The blade beam of a shear slides up and down between two upright guide bars. Its raked blade also pushes it sideways, along its length. One of these parts at each end keeps it in place.

- Each beam end is a steel plate, 20 thick, with an M20 thread. The guide bar's flat side, ground and hardened steel, 70 wide, stands 24.35 beyond the plate's outer face.
- The part bears on that side while the beam travels 100 mm, at up to 131 mm/s.
- Sideways force: 58.5 kN x tan 1.41° = 1.44 kN, all on one end.
- Play to the bar about 0.1, set by hand and then locked by an M20 nut, 10 high, on the plate's inner face.
- A spanner reaches it only from inside the beam.
- Greased weekly; 25 strokes a minute.
- 120 a year.

The part has to be both adjuster and bearing, so it is a screw made wholly of bronze, CuSn12. Its plain tip runs on the hard guide bar without a separate pad.

The tip is 16 mm across, just below the thread's root, so it passes through the tapped plate. It carries 1440 / 201 = 7 N/mm², a light load for greased bronze.

Below the head it is 64 mm long: 24 to reach the bar, 20 in the plate, 10 for the locknut and nearly 10 behind it, of which almost 4 is threaded and serves adjustment and wear. The thread starts 5 mm behind the tip, after a short cone.

It is turned from hexagon bar, 24 across flats, with the head held in the collet. The head then needs no milling, and 12 mm of it gives the spanner a grip inside the beam.

The part in CadQuery (millimetres):

```python
"""Thrust screw. M20; its tip runs on the guide bar's side and keeps the beam in place lengthwise"""

import math

import cadquery as cq

THRUST_L = 64
THRUST_TIP = 5

result = (
    cq.Workplane("XZ")
    .polyline([(0, 0), (8, 0), (8, THRUST_TIP - 2), (10, THRUST_TIP), (10, THRUST_L), (0, THRUST_L)])
    .close()
    .revolve(360, (0, 0, 0), (0, 1, 0))
    .union(
        cq.Workplane("XY", origin=(0, 0, THRUST_L))
        .polygon(6, 24 / math.cos(math.pi / 6))
        .extrude(12)
    )
)
```
